A catapult throws a 5 kg drone by a steel pin under its belly, and this part passes the pin's pull to the airframe. Taking the rear face of a 3 mm plywood frame and the top of a bonded plastic bed as datums, the pin stands upright 24 mm behind the frame on the centre line, with an 8 mm collar that ends level with the bed's top, a 6 mm spigot 13.5 mm long above the bed and an M5 thread with washer and nut up to 23 mm; two M3 screws from the landing skid come up 10 mm behind the frame, 6 mm to either side. At the launch's 10 g the hook pulls forward with 490 N, up to 9 mm below the bed's top. Cooling fins hang 29 mm above the bed, and 60 parts are needed a year.

The pull is forward and the frame stands in front, so the part is a plain block that presses on the frame. Fastenings only have to stop it tipping: 490 N × 9 mm, held by two M3 screws 10 mm up, gives 220 N in each. Their threads go 7 mm into the front face, 14 mm apart, and end 1.5 mm short of the skid's screw holes.

The pin's spigot sits in a 6 mm reamed hole. Direct and tilting load together press on its edge with about 48 MPa, far too much for plywood or printed plastic but little for 6061-T6 at 276 MPa yield.

The block is 30 × 24 × 14 mm. At 14 mm it is just taller than the spigot, so the nut clamps the block and not the pin's shoulder. Every hole enters from the bottom or the front, so it is milled from bar in two set-ups, with the front holes drilled in a jig.

The model, in FreeCAD:

```python
"""Hardpoint. Bolted to the front frame and bonded on its bed; it takes the launch pin and the skid's screws."""

import FreeCAD as App
import Part
from FreeCAD import Vector

PORT, STARBOARD = -1, 1
SIDES = (PORT, STARBOARD)
PLY = 3  # frames and decks
SKID_SCREWS = [(290, -6), (290, 6)]
HOOK_X = 304
HOOK_D = 6
HARDPOINT = (30, 24, 14)
HARDPOINT_BOLTS = (14, 10)
HARDPOINT_THREAD = 7
FRONT_FRAME = 277


def hardpoint_holes():
    return [(x - FRONT_FRAME - PLY, y) for x, y in ((HOOK_X, 0), *SKID_SCREWS)]


pin, *skid = hardpoint_holes()
block = Part.makeBox(*HARDPOINT, Vector(0, -HARDPOINT[1] / 2, 0))
block = block.makeFillet(2, [e for e in block.Edges if e.BoundBox.ZLength > 1])

holes = [Part.makeCylinder(HOOK_D / 2, HARDPOINT[2], Vector(*pin, 0))]
for x, y in skid:
    holes.append(Part.makeCylinder(1.5, HARDPOINT[2], Vector(x, y, 0)))
for side in SIDES:
    start = Vector(0, side * HARDPOINT_BOLTS[0] / 2, HARDPOINT_BOLTS[1])
    holes.append(Part.makeCylinder(1.5, HARDPOINT_THREAD, start, Vector(1, 0, 0)))

result = block.cut(holes)
Part.show(result)
```
